- Four of these carry an action camera's deck above the roof of a quadcopter and keep rotor vibration out of the film.
- Both sheets are 1.5 mm thick, with a 7 mm hole for each mount. Their facing sides are 6.5 mm apart.
- The mount alone must hold the two sheets together, and be fitted by hand from above.
- The camera weighs 40 to 100 g and its deck 3 g, shared by four.
- The rotors hover at 183 Hz. At most a fifth of that vibration may pass, so the loaded deck must resonate below 75 Hz.
- Sun, dust and cold mornings.
- Needed: 120,000 a year.

Stiffness decides the shape. A solid 7 mm post in soft silicone, with a modulus near 1 MPa, gives 1 x 38.5 / 6.5 = 5.9 N/mm. Four make 24 N/mm, which is 77 Hz with 100 g and worse with less.

So the mount is a hollow bulb, 9.3 mm across with a 0.6 mm wall, whose shoulders flex. In 30 Shore A, I estimate 5 N/mm for four: 35 Hz with 100 g and 54 Hz with 40 g. A shake test must confirm it.

A 7 mm neck fills each hole, and heads 8.6 mm across hold the sheets. The bore runs up through the lower head and into the upper one, so they can fold through the holes. It is open below, where the core pin leaves, and closed on top.

Liquid silicone is injected through the top. The sprue stays on as a tail, 2 mm across and 12 mm long, to pull the head through the deck, then is snipped to a 0.4 mm stub. The program draws the mount as it leaves the mould, with the full 12 mm: a mould cut to the snipped shape would leave 0.4 mm, too short for fingers to grip.

CAD program (CadQuery, mm):

```python
"""Damper."""

import math
import cadquery as cq

ROOF_Z, PLATE_T = 43, 1.5
TOP_Z = ROOF_Z + PLATE_T
DECK_Z = 51
DAMPER_D, DAMPER_NECK, DAMPER_HEAD, DAMPER_HEAD_H = 9.3, 7, 8.6, 2.2
DAMPER_WALL, DAMPER_LAND, DAMPER_SHOULDER, DAMPER_R = 0.6, 0.2, 0.4, 0.8
PULL_TAIL_D = 2
PULL_TAIL_L = 12  # as moulded: it draws the head through the deck, and is then snipped to 0.4


def rounded(corners):
    """The closed outline through a list of corners (x, y, radius), the first of them sharp."""
    outline = cq.Workplane("XZ").moveTo(*corners[0][:2])
    for before, (x, y, radius), after in zip(corners, corners[1:], corners[2:] + corners[:1]):
        if not radius:
            outline = outline.lineTo(x, y)
            continue
        tip = cq.Vector(x, y)
        a, b = (cq.Vector(*before[:2]) - tip).normalized(), (cq.Vector(*after[:2]) - tip).normalized()
        half = a.getAngle(b) / 2
        reach = radius / math.tan(half)
        start, end = tip + a * reach, tip + b * reach
        middle = tip + (a + b).normalized() * (radius / math.sin(half) - radius)
        outline = outline.lineTo(start.x, start.y).threePointArc((middle.x, middle.y), (end.x, end.y))
    return outline.close()


def damper_profile():
    """Half the damper's section as two lines from the foot up, outside and inside; z is 0 on the roof's upper face."""
    neck, head, body, deck = DAMPER_NECK / 2, DAMPER_HEAD / 2, DAMPER_D / 2, DECK_Z - TOP_Z
    bore, nub = neck - DAMPER_WALL, PULL_TAIL_D / 2
    foot, top = -PLATE_T - DAMPER_HEAD_H, deck + PLATE_T + DAMPER_HEAD_H

    def bulb(*lower):
        return [*lower, *((r, deck - z, radius) for r, z, radius in reversed(lower))]

    outside = [(neck - 0.1, foot, 0), (head, -PLATE_T - 0.5, 0), (head, -PLATE_T, 0), (neck, -PLATE_T, 0),
               *bulb((neck, 0, 0), (neck + DAMPER_LAND, 0, 0), (body, DAMPER_SHOULDER, DAMPER_R)),
               (neck, deck + PLATE_T, 0), (head, deck + PLATE_T, 0), (head, top - 0.7, 1.6), (nub, top, 0), (nub, top + PULL_TAIL_L, 0), (0, top + PULL_TAIL_L, 0)]
    inside = [(bore, foot, 0), *bulb((bore, DAMPER_WALL, 0.3), (body - DAMPER_WALL, DAMPER_WALL + DAMPER_SHOULDER, 0.3)), (bore, top - 1.2, 1), (0, top - 0.8, 0)]
    return outside, inside


outside, inside = damper_profile()
result = rounded(outside + inside[::-1]).revolve(360, (0, 0, 0), (0, 1, 0))
```
